At each end of its track, a loader's carriage must meet a bought polyurethane buffer, 25 mm in diameter and 20 mm long with an M6 stud of 6 mm, and this part holds that buffer. It stands on the flat roof of a steel box beam with a 10 mm wall, which can be drilled and tapped; the buffer's axis lies along the beam, 20 mm above the roof. The carriage arrives at a creep with 11 J, and its drive can then push with 2.4 kN. We need 240 a year for indoor use.

A solid block is the simplest thing that takes a push of 2.4 kN at 20 mm height. I saw it from bright S235 flat and counterbore it on the mill: 30 mm along the beam, 80 across and 40 high.

Two M10 screws go down into the beam's wall. With about 20 kN of preload each, friction holds 2 x 20 x 0.15 = 6 kN, well over the push. The push also tips the block with 2.4 x 20 = 48 N m; at 15 mm from screw to edge that adds 1.6 kN to each screw.

The arrival is harder than the steady push. If the drive pushes on while the buffer gives about 8 mm, the force peaks near 2 x (11 + 2.4 x 8) / 8 = 7.6 kN. Friction alone doesn't hold that: the block may slip by up to 1 mm, the play of the screws in their 11 mm holes, and then rests on them. Two M10 screws of class 8.8 hold about 2 x 58 x 0.6 x 800 = 56 kN in shear, so the stop stays on the beam. Tipping then adds 5 kN to each screw, still far below the preload.

The screws stand 52 mm apart, which leaves the middle free for the buffer's thread. The counterbores leave 29.5 mm under the heads, so a 40 mm screw reaches 10.5 mm down, through the whole wall. The M6 thread is blind and 8 mm deep, for the 6 mm stud.

CAD program (CadQuery, mm):

```python
"""End stop."""

import cadquery as cq

PITCH = {5: 0.8, 6: 1, 8: 1.25, 10: 1.5, 12: 1.75, 16: 2}  # ISO 261 coarse
CLEARANCE = {5: 5.5, 6: 6.6, 8: 9, 10: 11}  # ISO 273 medium
COUNTERBORE = {5: 10, 6: 11, 8: 14, 10: 18}  # for ISO 4762 heads
DRILL_POINT = 0.3  # height of a 118 degree point, in diameters
STOP_SIZE = (30, 80, 40)
STOP_SCREWS = 52
X_BUFFER_H = 20


def tapped(m, depth, plane):
    """A blind tapped hole with its drilled core, running along the plane's x."""
    core = m - PITCH[m]
    drilled = depth + 3 * PITCH[m]
    return (
        cq.Workplane(plane)
        .polyline([
            (0, 0),
            (0, m / 2),
            (depth, m / 2),
            (depth, core / 2),
            (drilled, core / 2),
            (drilled + DRILL_POINT * core, 0),
        ])
        .close()
        .revolve(360, (0, 0), (1, 0))
    )


buffer = tapped(6, 8, cq.Plane.named("XY", origin=(-STOP_SIZE[0] / 2, 0, X_BUFFER_H)))

result = (
    cq.Workplane("XY")
    .box(*STOP_SIZE, centered=(True, True, False))
    .faces(">Z")
    .workplane(origin=(0, 0, STOP_SIZE[2]))
    .pushPoints([(0, -STOP_SCREWS / 2), (0, STOP_SCREWS / 2)])
    .cboreHole(CLEARANCE[10], COUNTERBORE[10], STOP_SIZE[2] - 29.5)
    .cut(buffer)
)
```
